Through the middle of our subsea joint runs a flooded passage for a 7 mm cable. This part forms it, turns with the output at up to 35 rpm, and keeps water at 30 bar (45 at proof) out of the drive around it.

Stations from the output face:
- Hub bore 16 mm, from 5.1 to 12.75. Then a pocket 15.2 mm across, with one flat 6.53 from the axis, 3 mm radii where the flat meets the round, and its floor at 14.55, then a 12.2 bore to 27.5.
- The output disc's spigot ends at 6.5, with a 1 mm O-ring behind it, squeezed to 0.75.
- Motor shaft: bore 12.6, from 31.6 to 66.9, at 3,500 rpm. No contact.
- Encoder hub: M11 x 0.5, against a shoulder at 68.5, ending at 73.9.
- Guide bush and shaft seal for 10 mm, from 74.2 to 80.8. The case ends at 82.

It goes in from the front, with gear and motor in place; disc, encoder hub, cap, bush and seal follow. Water pushes it rearward with 368 N. 300 a year.

Wet inside and dry outside, the tube is 316 stainless, drilled from both ends and turned. Head and tail are ground, and the seal track is hard chromed.

Because it enters from the front, every outside diameter steps down toward the rear: 15.96 at the head, 12 along the shank, 11 at the thread, 10 at the seal. The shank clears the motor shaft by 0.3 mm a side.

The head carries an O-ring of 1.5 mm cord. Behind it, a 14.8 mm collar stands on the hub's floor and takes the 368 N. A flat on the collar stops the tube turning while the encoder hub is screwed on, and makes it follow the output. Sharp corners on the flat run 0.03 mm into the pocket's 3 mm radii, and the collar jams before it reaches the floor. So both are broken by 0.5 mm, at 15° to the flat, and clear the radii by 0.03 mm.

The bore is 10 mm, narrowing to 8 over the last 15 mm so that the thread and the 10 mm track keep a wall. Chamfers aside, the thinnest place is 0.85 mm, in the grinding relief. The shank's 1 mm wall sees the highest hoop stress, but at 30 bar that is only 3 x 5/1 = 15 MPa.

The model, in FreeCAD:

```python
"""Centre tube, about Z. Its head's front face is at z = 0, which is station 7.25 from the output face; +Z runs to the rear."""

import math
import FreeCAD as App
import Part
from FreeCAD import Vector

SLIP = 0.04
EDGE, LEAD = 0.2, 0.3  # broken edge, lead-in chamfer
SEAL_LEAD = (0.3, 0.9)
PITCH = {2: 0.4, 2.5: 0.45, 3: 0.5, 8: 1, 11: 0.5, 25: 0.5, 42: 0.75}
DRILL_POINT = 140
BODY_D = 60
BORE_D = 13
DISC_T = 5
DISC_GAP = 0.5
HOUSING_L = 47.5
BAND_L = 5
CAP_L = 24
TUBE_RING = (13.5, 1.5)
BUFFER_RING = (14, 1)  # squeezed between disc and tube, it takes up the tube's end play
GROOVE = {1: (0.75, 1.5), 1.5: (1.15, 2)}
GRIND_RELIEF = (0.15, 0.9)  # depth, width
SPIGOT_L = 9.5
END_GAP = 0.2
REAR_SEAL = (10, 15, 3.6)
DISC_SPIGOT_L = 1.5
TUBE_HEAD_D = 16
TUBE_HEAD_L = 5.3
TUBE_GROOVE_Z = 1.8
TUBE_D, TUBE_BORE_D, TAIL_BORE_D, TAIL_BORE_L = 12, 10, 8, 15
KEY_D = 14.8
KEY_L = 2
KEY_FLAT_Y = 6.5
KEY_BREAK, KEY_BREAK_ANGLE = 0.5, 15  # along the flat, and from it: its corners clear the radii in the hub's pocket
MAGNET_RING = (15, 29, 2)
SENSOR_ROOM = 1.4
TAIL_M, TAIL_PILOT_L, TAIL_RELIEF = 11, 1.8, 0.9  # the tube's seat for the encoder hub
ENCODER_SLOT = (1.5, 0.6)
DRIVE_T = 1.6
LAND_H = 0.8
HOUSING_X = DISC_T + DISC_GAP
SEAM_X = HOUSING_X + HOUSING_L
CAP_X = SEAM_X + BAND_L
LENGTH = CAP_X + CAP_L
RING_X, RING_L = SEAM_X - SPIGOT_L, 2 * SPIGOT_L + BAND_L
TUBE_X = DISC_T + DISC_SPIGOT_L + GROOVE[BUFFER_RING[1]][0]
DRIVE_X = RING_X + RING_L + LAND_H
OUTPUT_MAGNET_X = DRIVE_X + DRIVE_T + SENSOR_ROOM
ENCODER_HUB_X = DRIVE_X + END_GAP


def point_length(d):
    return d / 2 / math.tan(math.radians(DRILL_POINT / 2))


def o_ring_groove(bore, ring, z):
    """Root diameter, start and width of the groove whose ring seals in that bore."""
    depth, width = GROOVE[ring[1]]
    return bore - 2 * depth, z, width


def grind_relief(d, shoulder, side):
    """Root diameter, start and width of the wheel's run-out before (-1) or behind (1) a shoulder."""
    depth, width = GRIND_RELIEF
    return d - 2 * depth, shoulder + min(side * width, 0), width


TAIL_D = REAR_SEAL[0]
HEAD_FIT_D = TUBE_HEAD_D - SLIP
ENCODER_SEAT_Z = OUTPUT_MAGNET_X - ENCODER_HUB_X
ENCODER_HUB_L = ENCODER_SEAT_Z + MAGNET_RING[2] + ENCODER_SLOT[1]
TUBE_L, KEY_END, TAIL_Z = LENGTH - TUBE_X, TUBE_HEAD_L + KEY_L, ENCODER_HUB_X - TUBE_X
TAIL_TRACK_Z, TAIL_BORE_Z = TAIL_Z + ENCODER_HUB_L, TUBE_L - TAIL_BORE_L
TUBE_BORE_L = TAIL_BORE_Z - point_length(TUBE_BORE_D - TAIL_BORE_D)
TUBE = ([(HEAD_FIT_D, 0, EDGE), (HEAD_FIT_D, TUBE_HEAD_L, LEAD), (KEY_D, TUBE_HEAD_L), (KEY_D, KEY_END, EDGE), (TUBE_D, KEY_END),
         (TUBE_D, TAIL_Z), (TAIL_M, TAIL_Z), (TAIL_M, TAIL_TRACK_Z, EDGE), (TAIL_D, TAIL_TRACK_Z), (TAIL_D, TUBE_L, SEAL_LEAD)],
        [(TUBE_BORE_D, 0, (BORE_D - TUBE_BORE_D) / 2), (TUBE_BORE_D, TUBE_BORE_L), (TAIL_BORE_D, TAIL_BORE_Z), (TAIL_BORE_D, TUBE_L, EDGE)])
TUBE_GROOVES = [o_ring_groove(TUBE_HEAD_D, TUBE_RING, TUBE_GROOVE_Z), (TAIL_M - 1.6 * PITCH[TAIL_M], TAIL_Z + TAIL_PILOT_L, TAIL_RELIEF),
                grind_relief(TAIL_D, TAIL_TRACK_Z, 1)]


def chamfered(outside, inside):
    """Both sides of a section as plain (diameter, z) points, with their chamfers cut."""
    sides = []
    for side, other in ((outside, inside), (inside, outside)):
        points = []
        for before, (d, z, *edge), after in zip([other[0], *side], side, [*side[1:], other[-1]]):
            if not edge:
                points.append((d, z))
                continue
            radial, axial = edge[0] if isinstance(edge[0], tuple) else (edge[0], edge[0])
            for to in (before, after):
                on_face = math.isclose(to[1], z, abs_tol=1e-6)
                points.append((d + math.copysign(2 * radial, to[0] - d), z) if on_face else (d, z + math.copysign(axial, to[1] - z)))
        sides.append(points)
    return sides


def section_face(points):
    """A face in the XZ plane through (diameter, z) points."""
    corners = [Vector(d / 2, 0, z) for d, z in points]
    return Part.Face(Part.makePolygon(corners + corners[:1]))


def half_section(outside, inside, grooves=()):
    """The face that a turned piece is revolved from."""
    outer, inner = chamfered(outside, inside)
    section = section_face(outer + inner[::-1])
    for root, z, width in grooves:
        rim = root + 2 * BODY_D
        section = section.cut(section_face([(root, z), (rim, z), (rim, z + width), (root, z + width)]))
    return section.Faces[0]


tube = half_section(*TUBE, TUBE_GROOVES).revolve(Vector(0, 0, 0), Vector(0, 0, 1), 360)
break_x = math.sqrt((KEY_D / 2) ** 2 - KEY_FLAT_Y ** 2) - KEY_BREAK
for x, turn in ((0, 0), (break_x, -KEY_BREAK_ANGLE), (-break_x, KEY_BREAK_ANGLE)):  # the flat, then its two broken corners
    cutter = Part.makeBox(KEY_D, KEY_D, KEY_L, Vector(-KEY_D / 2, 0, 0))
    cutter.rotate(Vector(0, 0, 0), Vector(0, 0, 1), turn)
    cutter.translate(Vector(x, KEY_FLAT_Y, TUBE_HEAD_L))
    tube = tube.cut(cutter)

result = tube.removeSplitter()
Part.show(result)
```
